This piece joins an analyzer's removable sample disc to its driven hub. Datum: the axis and the hub's top face, 48 mm across.

Hub: a spigot 19.95 mm across and 2 mm high; a 4 mm pin at radius 20, 5.5 mm high. Disc: underside at 14 mm, 4 mm thick, bore 20 mm; three M3 countersunk screws at radius 17, 60° either side of the pin's direction and opposite it; a 4 mm dowel above the pin, reaching 6 mm below the disc.

A hand knob on the disc clamps everything with an M6 stud into the spindle, whose top is at 1.5 mm. Tightened, the stud's tip is at -3.5 mm; its thread is 10.5 mm long, with a 4.6 mm neck above. Loosened, the stud must stay with the disc as a steady handle.

The disc can rise only about 6 mm, then leaves sideways along the pin's radius. Turned wrongly, it must not clamp. A hand may press 100 N at radius 141. 200 a year.

Almost everything here is round, so I turn it from 6061-T6 and mill only the key slot. It is 48 mm across, the hub's full face: tilting about that edge, just inside its 0.5 mm chamfer, 100 N asks 100 x (141 - 23.5) / 23.5 = 500 N of the stud, or 30 MPa in its neck.

Below, a 20 mm socket 2.5 mm deep drops over the spigot. The pin enters from the side by a slot 4.07 mm wide and 6 mm high, flared at the rim. The disc therefore rises 2 mm and slides out. Turned wrongly and held level, the boss stands on the pin at 5.5 mm and the stud's tip stays 0.5 mm above the spindle.

Near the top, a 4 mm web is tapped M6. The stud's thread is screwed through it and is then captive below, guided in a 6.2 mm bore. A 3.5 mm high spigot centres the disc.

The model, in build123d:

```python
"""Rotor boss. Screwed and dowelled under the disc. It slides in over the hub's spigot until the key pin ends in its slot, and there drops on to its seat.

The stud is screwed through the tapped web, and is then captive; the bore under the web guides it, so that the knob is a steady handle."""

from math import cos, radians, sin, tan
from build123d import *

PITCH = {2: 0.4, 2.5: 0.45, 3: 0.5, 4: 0.7, 6: 1}
DIVISIONS = 58
PLACE = 360 / DIVISIONS
PARK = -3 * PLACE  # the disc's angle when parked at home, where it is taken off
ROTOR_BOSS_H, SPIGOT_D, DISC_SPIGOT, BOSS_SCREW_R, BOSS_THREAD, STUD_WAY_D, STUD_WEB = 14, 20, 3.5, 17, 7.5, 6.2, 4
LEG_R = 80
STUD_D = 6
SPIGOT_H = 2  # all that the rotor has to rise to come off
KEY_R = 20
KEY_D = 4
KEY_PROUD = 5.5
KEY_ANGLE, KEY_FLARE, KEY_FLARE_R = 90 - PARK, 30, 22  # parked, the key slot opens to the rear
ROTOR_SOCKET, KEY_SLOT_H = SPIGOT_H + 0.5, KEY_PROUD + 0.5
HUB_D = 48
EDGE_BREAK, LEAD_IN = 0.5, 0.3
HUB_SPIGOT_D = SPIGOT_D - 0.05
KEY_HOLE = KEY_D + 0.07
UP = (0, 0, 1)


def facing(point, way):
    """A place whose z axis points the given way."""
    return Plane(origin=point, z_dir=way).location


def outline(*corners):
    """A polygon; a third number rounds that corner."""
    with BuildSketch() as shape:
        Polygon(*[c[:2] for c in corners], align=None)
        for x, y, radius in (c for c in corners if len(c) > 2):
            fillet(shape.vertices().sort_by_distance((x, y, 0))[0], radius)
    return shape.sketch


def section(*corners):
    """The half section of a round piece from (diameter, z); a third number chamfers that corner."""
    with BuildSketch() as shape:
        Polygon(*[(c[0] / 2, c[1]) for c in corners], align=None)
        for d, z, size in (c for c in corners if len(c) > 2):
            chamfer(shape.vertices().sort_by_distance((d / 2, z, 0))[0], size)
    return Plane.XZ * shape.sketch


def upward(sketch, z0, z1, mode=Mode.ADD):
    """Extrudes an (x, y) sketch from z0 to z1."""
    extrude(Plane.XY.offset(z0) * sketch, amount=z1 - z0, dir=UP, mode=mode)


def holes(points, way, d, depth):
    """Holes into the face that looks the given way."""
    with Locations(*[facing(p, way) for p in points]):
        Hole(d / 2, depth)


def drill_depth(d, depth):
    return depth + 3 * PITCH[d]


def tapped(points, way, d, depth):
    """Blind tapped holes, drilled three pitches deeper."""
    holes(points, way, d, depth)
    holes(points, way, d - PITCH[d], drill_depth(d, depth))


def polar(radius, angle):
    return radius * cos(radians(angle)), radius * sin(radians(angle))


KEY_AT = polar(KEY_R, KEY_ANGLE)
BOSS_SCREWS, LEGS = ([polar(radius, start + 120 * k) for k in range(3)] for radius, start in ((BOSS_SCREW_R, KEY_ANGLE + 60), (LEG_R, 90)))


def key_ways():
    """The slot in which the hub's key pin enters the boss from the side, and its flared mouth."""
    end = HUB_D / 2 + KEY_D
    half = KEY_HOLE / 2 + (end - KEY_FLARE_R) * tan(radians(KEY_FLARE))
    with BuildSketch() as slot:
        SlotCenterPoint((HUB_D / 2, 0), (KEY_R, 0), KEY_HOLE)
    mouth = outline((end - half / tan(radians(KEY_FLARE)), 0, 0.45 * KEY_D), (end, -half), (end, half))
    return [Rot(0, 0, KEY_ANGLE) * way for way in (slot.sketch, mouth)]


top = ROTOR_BOSS_H + DISC_SPIGOT
with BuildPart() as part:
    revolve(section((SPIGOT_D, 0, LEAD_IN), (HUB_D, 0, EDGE_BREAK), (HUB_D, ROTOR_BOSS_H, EDGE_BREAK), (HUB_SPIGOT_D, ROTOR_BOSS_H), (HUB_SPIGOT_D, top, EDGE_BREAK),
                    (STUD_D, top), (STUD_D, top - STUD_WEB), (STUD_WAY_D, top - STUD_WEB), (STUD_WAY_D, ROTOR_SOCKET), (SPIGOT_D, ROTOR_SOCKET)), Axis.Z)
    with Locations((*KEY_AT, ROTOR_BOSS_H)):
        CounterSinkHole(KEY_HOLE / 2, KEY_HOLE / 2 + LEAD_IN, counter_sink_angle=90)
    for way in key_ways():
        upward(way, 0, KEY_SLOT_H, Mode.SUBTRACT)
    tapped([(x, y, ROTOR_BOSS_H) for x, y in BOSS_SCREWS], UP, 3, BOSS_THREAD)

result = part.part
```
